Two side walls hold the ten steel plates that split the arc in each pole of a three-pole, 50 kA breaker, which takes 360,000 walls a year. Each plate is 1.2 mm thick and has two tabs on this side, 3 mm wide and 2.3 mm long, centred 5 mm in front of and behind the stack's middle; the lowest plate's underside is 3 mm above the pocket's floor and the others follow at 2.8 mm pitch. The pocket is 31 mm high and 20.8 mm long, its side lies 2.4 mm outside the plates' edges, and the wall must keep the plates insulated from each other in hot arc gas.

A metal wall would connect the plates and undo the splitting of the arc, and a thermoplastic would soften in the gas. I use SMC, a glass-reinforced thermoset sheet, compression moulded flat with its slots already in it.

- **Outline:** 20.5 x 30.9 mm, which leaves 0.1 mm under the pocket's roof, so the stack can hardly move up or down.
- **Thickness:** 1.5 mm. The tabs then stand 0.8 mm out on the far side, enough to stake, and the heads still fit in the 2.4 mm beside the plates.
- **Slots:** twenty, each 3.1 x 1.3 mm, so the tabs enter with 0.1 mm of play. Between one slot and the next stays 2.8 - 1.3 = 1.5 mm of material, as much as the wall is thick, and nearly the same above the top slot.

The slots lie evenly about the middle of the wall's length, so the same wall fits both sides of the stack. In height they don't: 2.95 mm is left below them and 1.45 mm above. The wider edge must go to the pocket's floor on both sides, or the plates sit 1.5 mm too low.

The model, in OpenSCAD:

```openscad
// Chute cheek: one side wall of the plate stack, drawn flat.
// x runs along the pocket from the stack's middle, y up from the breaker's back:
// the pocket's floor is at y = LOOP_TOP = 19, its roof at y = JOINT = 50.

$fn = 96;
eps = 0.01;

JOINT = 50;
LINE_T = 4;
LINE_SEAT = 3;
LOOP_TOP = LINE_SEAT + 4 * LINE_T;
CHUTE_L = 20.5;
CHEEK_T = 1.5;
PLATE_T = 1.2;
TAB_W = 3;
TAB_Y = [-5, 5];
PLATE_Z = [for (i = [0:9]) 22 + 2.8 * i];

// A rectangle from (x0, y0) to (x1, y1); r rounds its corners.
module rect(x0, x1, y0, y1, r) {
    offset(r) offset(delta = -r)
        translate([x0, y0]) square([x1 - x0, y1 - y0]);
}

module cheek_slots() {
    for (y = TAB_Y, z = PLATE_Z)
        translate([y, z + PLATE_T / 2])
            square([TAB_W + 0.1, PLATE_T + 0.1], center = true);
}

difference() {
    linear_extrude(CHEEK_T)
        rect(-CHUTE_L / 2, CHUTE_L / 2, LOOP_TOP, JOINT - 0.1, 1);
    translate([0, 0, -eps])
        linear_extrude(CHEEK_T + 2 * eps)
            cheek_slots();
}
```
